Each of a drone's four motors hangs its spinning half on one shaft, so 80,000 are needed a year. Depths are in mm below the motor's top face.

Two 688 bearings (8 x 16 x 5, inner rings 10.6 outside) fill the depths from 3 to 8 and from 14 to 19, with a 6 mm spacer between their inner rings. The motor's bell has an 8.00 mm bore from 20 to 26 and must never come loose. Below it two propeller plates with 8.1 mm holes, at 26 to 28 and 36 to 38, need centring.

Lift pushes the bell upward with up to 48 N. Fast manoeuvres bend the shaft with about 2 N m at up to 5,000 rpm. Drive torque goes from bell to propeller directly. At rest the rotor hangs from an M4 screw and washer at the top. There is no seal against rain.

Rain reaches the bearings' inner faces, so a plain steel shaft would rust there. Stainless 303 turns easily from bar and needs only passivating.

The shaft is 35.1 mm long with two fits. The upper journal is 8.004 mm, a light press in the bearings. Below it the shaft is 8.03 mm and is pressed into the bell's 8.00 mm bore. It runs on at that size through both propeller plates, with 0.07 mm of clearance in their holes.

A 10.4 mm collar, 1 mm thick, separates the two. The bell pushes up against it and it pushes on the lower bearing's inner ring, so lift never loads the press fit.

The top end stops 0.4 mm below the upper bearing's face, at a depth of 3.4 mm, so that the washer clamps the ring and not the shaft. Each bearing may be up to 0.12 mm narrow, and with two such bearings a gap of only 0.1 mm would leave the shaft's end 0.14 mm proud and the rings unclamped. The 0.4 mm leaves a gap of at least 0.16 mm with the narrowest bearings. Bending of 2 N m gives about 40 MPa at the lower bearing, where the shaft is solid.

CAD program (build123d, mm):

```python
"""Rotor shaft."""

import math
from build123d import *

PITCH = {2: 0.4, 3: 0.5, 4: 0.7, 5: 0.8, 6: 1}  # ISO 261 coarse threads
MOTOR_H = 26
SHAFT_D = 8
COLLET_D = 10.4
SEAT_TOP = -3
SEAT_END = -19
PLATE_T = 2
HUB_GAP = 8


def slope(angle):
    return math.tan(math.radians(angle))


HERE, FLIP = Location(), Rot(X=180)
FORWARD = Rot(X=90)


def outline(corners, inset=0):
    """A sketch through corners (x, y) or (x, y, radius), drawn in by inset."""
    spots = [Vector(c[0], c[1]) for c in corners]
    hand = math.copysign(1, sum(a.cross(b).Z for a, b in zip(spots, spots[1:] + spots[:1])))
    turns = []
    for k, corner in enumerate(corners):
        a, b = (spots[k] - spots[k - 1]).normalized(), (spots[(k + 1) % len(spots)] - spots[k]).normalized()
        at = spots[k] + Vector(-a.Y - b.Y, a.X + b.X) * (hand * inset / (1 + a.dot(b)))
        if len(corner) < 3:
            turns.append([at])
            continue
        radius, half = max(corner[2] - inset * hand * math.copysign(1, a.cross(b).Z), 0.3), math.acos(a.dot(b)) / 2
        run = radius * math.tan(half)
        turns.append([at - a * run, at + (b - a).normalized() * (radius / math.cos(half) - radius), at + b * run])
    edges = []
    for turn, following in zip(turns, turns[1:] + turns[:1]):
        if len(turn) == 3:
            edges.append(Edge.make_three_point_arc(*turn))
        edges.append(Edge.make_line(turn[-1], following[0]))
    return Face(Wire(edges))


def turned(profile, on=HERE, mode=Mode.ADD):
    """A revolve of (radius, z) or (radius, z, fillet) about z."""
    return revolve(on * FORWARD * outline(profile), Axis(on.position, Plane(on).z_dir), mode=mode)


def peg(on, d, start, end, draft=0):
    plane = Plane(on * Pos(0, 0, start) * (HERE if end > start else FLIP))
    length = abs(end - start)
    return Solid.make_cone(d / 2, d / 2 - length * slope(draft), length, plane) if draft else Solid.make_cylinder(d / 2, length, plane)


def holes(places, d, start, end, draft=0):
    add([peg(on, d, start, end, draft) for on in places], mode=Mode.SUBTRACT)


def drilled(table):
    """Rows of (kind, diameter, depth, places); a place lies on the face and points out of it. Blind threads are drilled three pitches deeper."""
    for kind, d, depth, places in table:
        holes(places, d, 0.3, -depth)
        if kind == "blind thread":
            holes(places, d - PITCH[d], -depth, -depth - 3 * PITCH[d])


SHAFT_TOP = SEAT_TOP - 0.4  # stays clear of the washer when both bearings are 0.12 narrow
SHAFT_END = -MOTOR_H - 2 * PLATE_T - HUB_GAP - 0.5
JOURNAL_R, PRESS_R = SHAFT_D / 2 + 0.002, SHAFT_D / 2 + 0.015  # ISO 286 k5 in the bearings
ROTOR_SHAFT = [(JOURNAL_R - 0.4, SHAFT_TOP), (JOURNAL_R, SHAFT_TOP - 0.4), (JOURNAL_R, SEAT_END), (COLLET_D / 2, SEAT_END), (COLLET_D / 2, SEAT_END - 1),
               (PRESS_R, SEAT_END - 1), (PRESS_R, SHAFT_END + 0.6), (PRESS_R - 0.4, SHAFT_END)]
ROTOR_SHAFT_HOLES = [("blind thread", 4, 8.5, [Pos(0, 0, SHAFT_TOP)])]

with BuildPart() as shaft:
    turned([(0, SHAFT_TOP), *ROTOR_SHAFT, (0, SHAFT_END)])
    drilled(ROTOR_SHAFT_HOLES)

result = shaft.part
```
